- Carries a satellite's full fuel tank, 1,900 kg, on a support ring. One a year.
- Datum: tank axis, with z = 0 on the ring's top face.
- Below: a titanium ring 20 mm thick, with metal from radius 445 out to at least 500.
- Above: the tank's lower knuckle, titanium 6 mm thick. Its outside is an arc of radius 206 centred at radius 270, z = 232.8; the tank's outside radius is 476.
- Launch: 6 g down and 2 g sideways. A separate diaphragm holds the tank's top sideways.
- The tank swells by about half a millimetre under pressure.
- Both joints are permanent, and the outlet pipe runs down the middle.

The load is 1,900 × 9.81 × 6 = 112 kN, straight down. A plain cylinder carries it evenly and leaves the middle free for the pipe. It can also flex a little at its top edge when the tank swells, which separate feet would turn into local loads on the dome.

I set the inside radius at 462 mm. There the knuckle is steep, so the push enters nearly along the tank's wall, and the lower edge stands well inside the ring's metal. The knuckle's outside lies 158.2 mm above the ring at that radius, which gives the height.

With a 3 mm wall the section is 2π × 463.5 × 3 = 8,740 mm², so the stress is 13 MPa. Half of the side load, 19 kN, adds about 4 MPa of shear. Grade 2 titanium can be welded to both neighbours. A laser-cut strip is rolled and closed with one seam, which needs no former.

The model, in build123d:

```python
"""Tank skirt."""

from math import atan2, sqrt, tan
from build123d import *

TONGUE_TOP = 1200
FUEL_T = 6
FUEL_R = 470
FUEL_Y = 1500
FUEL_DOME = [(20, 0), (130, 0), (FUEL_R, FUEL_R - 130), (FUEL_R, FUEL_R)], FUEL_T, 200  # a 45 degree cone between two knuckles
FUEL_SKIRT = (462, 3)
TANK_RING_T = 20


def knuckle_height(dome, r):
    """Above the pole, where the outside of a dome's last knuckle has the radius r."""
    (*_, (r0, z0), (r1, z1), _), t, knuckle = dome
    return z1 + knuckle * tan(atan2(r1 - r0, z1 - z0) / 2) - sqrt((knuckle + t) ** 2 - (r - r1 + knuckle) ** 2)


SKIRT_Y = TONGUE_TOP + TANK_RING_T
FUEL_SKIRT_L = round(FUEL_Y - FUEL_R + knuckle_height(FUEL_DOME, FUEL_SKIRT[0]) - SKIRT_Y, 1)


def outline(profile):
    """Half section (r, z) of a round piece."""
    with BuildSketch(Plane.XZ) as section:
        Polygon(*profile, align=None)
    return section.sketch


def rolled(r, t, width, angle=360):
    with BuildPart() as piece:
        revolve(outline([(r, 0), (r + t, 0), (r + t, width), (r, width)]), Axis.Z, angle)
    return piece.part


result = rolled(*FUEL_SKIRT, FUEL_SKIRT_L)
```
